Two identical flat plates, one above and one below, clamp the three arms of a radio-controlled three-rotor craft. The arms are 12.8 mm square.

Measure from the midpoint between the front arms' pivots, x aft. All screws are M3:
- pivots at (0, ±27)
- stops at (−17, ±43), where the front arms rest when open, 63° off straight ahead
- tail arm at x = 31 and 61, y = ±6.5
- nose spacer at (−47, ±14.7)

The front arms end 15 mm inside their pivots and fold back 117°. Their supply wires leave between nose and arm. Each front rotor lifts 14 N, 311 mm from its pivot. A receiver 24 mm long and 40 wide lies on top at x = −25, and a control board 50.5 square at x = 29.

A 0.5 kg tray hangs from the nose and tail screws. We need 80 a year, without tooling.

The plate has to hold ten screws in line and support each open arm well beyond its pivot. I use 1.6 mm FR4, ordered as a bare board with a black mask. A board house drills and routes it with no tooling, and the glass resists wear round the pivot holes.

The wings reach y = ±49.5, so an open arm is carried for 25 mm outside its pivot and 15 mm inside. At full thrust the arm's root then presses with 14 × 286 / 40 = 100 N. A shorter wing would raise that.

The nose is 40 mm wide, to match the receiver. A notch with a 7 mm radius between nose and wing lets the supply wires out. Behind the wings the sides curve in to a narrow tail, 29 mm wide, over the tail arm. All ten holes are 3.2 mm, and the outline is symmetrical, so one plate serves above and below.

CAD program (build123d, mm):

```python
"""Hub plate."""

from build123d import *

PLATE_T = 1.6  # stock glass-epoxy
PLATE_NOSE, PLATE_NOSE_Y, PLATE_NOSE_R = -61, 20, 5
PLATE_TAIL, PLATE_TAIL_Y = 67, 14.5
PLATE_WAIST = (24, 22.5)
WING_Y, WING_FRONT, WING_REAR = 49.5, -27, -7.5
NOTCH_X, NOTCH_R, PLATE_CORNER_R = -9, 7, 0.5
M3_CLEAR = 3.2
PIVOT_Y = 27
STOP_SCREW = (-17, 43)
NOSE_SCREW = (-47, 14.7)
TAIL_SCREW_X, TAIL_SCREW_Y = (31, 61), 6.5


def both_sides(*points):
    return [(x, side * y) for x, y in points for side in (-1, 1)]


def corners_near(sketch, points):
    return [sketch.vertices().sort_by_distance((*point, 0))[0] for point in points]


SHORT_SCREWS = both_sides((0, PIVOT_Y), STOP_SCREW)
NOSE_SCREWS = both_sides(NOSE_SCREW)
TAIL_SCREWS = both_sides(*[(x, TAIL_SCREW_Y) for x in TAIL_SCREW_X])
HUB_HOLES = SHORT_SCREWS + NOSE_SCREWS + TAIL_SCREWS

with BuildPart() as plate:
    with BuildSketch() as outline:
        with BuildLine():
            Polyline((PLATE_NOSE, 0), (PLATE_NOSE, PLATE_NOSE_Y), (NOTCH_X, PLATE_NOSE_Y), (WING_FRONT, WING_Y), (WING_REAR, WING_Y))
            ThreePointArc((WING_REAR, WING_Y), PLATE_WAIST, (PLATE_TAIL, PLATE_TAIL_Y))
            Polyline((PLATE_TAIL, PLATE_TAIL_Y), (PLATE_TAIL, 0), (PLATE_NOSE, 0))
        make_face()
        mirror(about=Plane.XZ)
        fillet(corners_near(outline, both_sides((NOTCH_X, PLATE_NOSE_Y))), NOTCH_R)
        fillet(corners_near(outline, both_sides((PLATE_NOSE, PLATE_NOSE_Y))), PLATE_NOSE_R)
        fillet(corners_near(outline, both_sides((WING_FRONT, WING_Y), (WING_REAR, WING_Y), (PLATE_TAIL, PLATE_TAIL_Y))), PLATE_CORNER_R)
        with Locations(*HUB_HOLES):
            Circle(M3_CLEAR / 2, mode=Mode.SUBTRACT)
    extrude(amount=PLATE_T)

result = plate.part
```
